- Carries a drone's motor on the end of its arm tube, along with the pod round it.
- Datum: where the rotor's axis crosses the tube's axis at right angles; x outward, z up.
- Tube: 38 mm bore, ends at x = -52, with a level 4.05 mm cross hole at x = -67.
- Motor base: 44 mm across, at z = 3, with a 20 mm pilot 2 mm deep and four M4 threads on a 35 mm circle, screwed from below.
- The rotor sweeps 88 mm across, from z = 12 up.
- Pod floor: top at z = -31.5, M3 screws at x = -49, y = ±14, and a spacer's M3 stud at x = 26.
- Pod cover: roof underside at z = 29.5, M3 screws at x = -49, y = ±17.
- Three leads, up to 3.5 mm thick, come out of the tube at z = -10, through a 3 mm thick rubber grommet that grips them and keeps rain out of the tube.
- Load: 70 N of thrust, 2.1 N m of torque, constant vibration. Rain.
- 600 a year.

Under steady vibration I want no screwed joint between the tube and the motor's seat, so plug, bulkhead and seat are milled from one block of 6061-T6.

The plug is 37.9 mm across and 30 mm long, bored to 35 mm for the leads. It is bonded, and a 4 mm dowel fixes its angle. The bulkhead is 6 mm thick and ends at x = -46, 2 mm clear of the rotor. It reaches from the pod's floor to its roof and holds the screws of both, with a scallop between the upper two.

The seat is a 4.5 mm plate that grows from the bulkhead over its whole 44 mm width, with 2 mm fillets above and below. Thrust bends it with 70 N × 44 mm = 3.1 N m at the fillet's edge. A section modulus of 149 mm³ makes that 21 MPa. To keep this width whole, the leads pass under it, through a 24 × 11 mm slot that the grommet fills. Toward the front the seat narrows to a nose that takes the floor's spacer.

The model, in build123d:

```python
"""Motor mount."""

import math
from functools import cache
from build123d import *

X, Y, Z = Vector(1, 0, 0), Vector(0, 1, 0), Vector(0, 0, 1)
SIDES = (1, -1)
CUT = Mode.SUBTRACT


def sin(degrees):
    return math.sin(math.radians(degrees))


def cos(degrees):
    return math.cos(math.radians(degrees))


def polar(r, angle, across=0.0):
    """The point r out along a direction, and across to the left of it."""
    return (r * cos(angle) - across * sin(angle), r * sin(angle) + across * cos(angle))


M4_CLEAR = 4.5
PIN_GRIP = 0.02  # dowel holes are reamed this much under size
TUBE_D, TUBE_WALL = 40, 1
TUBE_BORE = TUBE_D - 2 * TUBE_WALL
LAND_D, LAND_L = TUBE_BORE - 0.1, 30  # the plug that is bonded into the tube
LANE_Z = -10
POD_BOTTOM = -33
POD_TOP = 31
POD_WALL = 1.5
POD_NECK = 52
FLOOR_T = 1.5
FLOOR_TOP = POD_BOTTOM + FLOOR_T
MOUNT_W, BULKHEAD_T, MOUNT_BORE, MOUNT_SLOT = 44, 6, 35, (24, 11)  # the leads pass under the seat, which keeps its whole width
SEAT_Z, SEAT_T, SEAT_FILLET, NOSE_X, NOSE_R = 3, 4.5, 2, 26, 4.5  # with the seat at this height, the propeller's blades pass 5 over the cover's screws
DOWEL_D, DOWEL_X = 4, -POD_NECK - LAND_L / 2
FOOT_SCREWS = [(-POD_NECK + BULKHEAD_T / 2, side * 14) for side in SIDES]
COVER_SCREWS, SCALLOP = [(-POD_NECK + BULKHEAD_T / 2, side * 17) for side in SIDES], 13
MOTOR_PCD = 35
MOTOR_HOLES = [polar(MOTOR_PCD / 2, 45 + 90 * k) for k in range(4)]
PILOT_D = 20


def at_x(x):
    return Plane.YZ.offset(x)


def at_z(z):
    return Plane.XY.offset(z)


def seat(at, way, x_way=None):
    """A place whose z points along way."""
    return Plane(origin=at, z_dir=way, x_dir=x_way).location


def rods(starts, way, d, length, mode=Mode.ADD):
    """Cylinders that run from their starts along way, as a feature of the part being built."""
    with Locations(*(seat(start, way) for start in starts)):
        Cylinder(d / 2, length, align=(Align.CENTER, Align.CENTER, Align.MIN), mode=mode)


def lifted(points, z):
    return [(x, y, z) for x, y in points]


def holes(points, d):
    """Round holes in the sketch being drawn."""
    with Locations(*points):
        Circle(d / 2, mode=CUT)


def chamfered(outline):
    """A closed outline of (diameter, z, chamfer) corners as (radius, z) points."""
    points, out = [Vector(c[0] / 2, c[1]) for c in outline], []
    for k, (corner, p) in enumerate(zip(outline, points)):
        neighbours = (points[k - 1], points[(k + 1) % len(points)])
        out += [p + (n - p).normalized() * corner[2] for n in neighbours] if len(corner) > 2 else [p]
    return [(p.X, p.Y) for p in out]


def half_section(outside, inside=None):
    """The sketch of a round piece, to revolve about z."""
    inside = inside or [(0, outside[0][1]), (0, outside[-1][1])]
    with BuildSketch(Plane.XZ) as section:
        with BuildLine():
            Polyline(chamfered(outside + inside[::-1]), close=True)
        make_face()
    return section.sketch


def tapped(mouths, way, d, depth):
    """Blind coarse threads, drilled three pitches deeper."""
    pitch = {3: 0.5, 4: 0.7}[d]
    rods(mouths, way, d, depth, CUT)
    rods(mouths, way, d - pitch, depth + 3 * pitch, CUT)


def seat_plan(back):
    """The sketch of the motor's seat, drawn back to x = back."""
    with BuildSketch() as plan:
        add(hull([((0, 0), MOUNT_W / 2), ((NOSE_X, 0), NOSE_R)]))
        with Locations((back / 2, 0)):
            Rectangle(-back, MOUNT_W)
    return plan.sketch


@cache
def make_motor_mount():
    """Plug in the arm's end, bulkhead and motor seat in one piece, with a fillet over and under the seat's root."""
    wall_x, roof = -POD_NECK + BULKHEAD_T, POD_TOP - POD_WALL
    with BuildPart() as part:
        with BuildSketch(at_x(-POD_NECK)):
            with Locations((0, (FLOOR_TOP + roof) / 2)):
                Rectangle(MOUNT_W, roof - FLOOR_TOP)
            holes([(0, MOUNT_W / 2 + SCALLOP)], 2 * SCALLOP)
        extrude(amount=BULKHEAD_T)
        revolve(half_section([(LAND_D, -LAND_L, 0.5), (LAND_D, 0)]).rotate(Axis.Y, 90).moved(Pos(-POD_NECK, 0, 0)), Axis.X)
        rods([(-POD_NECK, 0, 0)], -X, MOUNT_BORE, LAND_L, CUT)
        with BuildSketch(at_x(-POD_NECK)):
            with Locations((0, LANE_Z)):
                SlotOverall(*MOUNT_SLOT)
        extrude(amount=BULKHEAD_T, mode=CUT)
        with BuildSketch(at_z(SEAT_Z - SEAT_T)):
            add(seat_plan(wall_x))
            holes([(0, 0)], PILOT_D)
            holes(MOTOR_HOLES, M4_CLEAR)
            holes([(NOSE_X, 0)], 3)
        extrude(amount=SEAT_T)
        with BuildSketch(Plane.XZ):
            with Locations((wall_x + SEAT_FILLET / 2, SEAT_Z - SEAT_T / 2)):
                Rectangle(SEAT_FILLET, SEAT_T + 2 * SEAT_FILLET)
            holes(pair(SEAT_T + 2 * SEAT_FILLET, wall_x + SEAT_FILLET, SEAT_Z - SEAT_T / 2), 2 * SEAT_FILLET)
        extrude(amount=MOUNT_W / 2, both=True)
        rods([(DOWEL_X, -TUBE_D, 0)], Y, DOWEL_D - PIN_GRIP, 2 * TUBE_D, CUT)
        tapped(lifted(FOOT_SCREWS, FLOOR_TOP), Z, 3, 8)
        tapped(lifted(COVER_SCREWS, roof), -Z, 3, 8)
    return part.part


def hull(circles):
    """The sketch of a belt drawn round circles, (centre, radius), that are listed anticlockwise."""
    touches = []
    for (a, ra), (b, rb) in zip(circles, circles[1:] + circles[:1]):
        run = Vector(b) - Vector(a)
        out = math.degrees(math.atan2(run.Y, run.X) - math.acos((ra - rb) / run.length))
        touches.append((Vector(a) + Vector(polar(ra, out)), Vector(b) + Vector(polar(rb, out)), out))
    with BuildSketch() as plan:
        with BuildLine():
            for k, (centre, r) in enumerate(circles):
                arrives, leaves = touches[k - 1], touches[k]
                CenterArc(centre, r, arrives[2], (leaves[2] - arrives[2]) % 360)
                Line(leaves[0], leaves[1])
        make_face()
    return plan.sketch_local


def pair(pitch, x=0.0, y=0.0, along="y"):
    return [(x + side * pitch / 2, y) if along == "x" else (x, y + side * pitch / 2) for side in SIDES]


result = make_motor_mount()
```
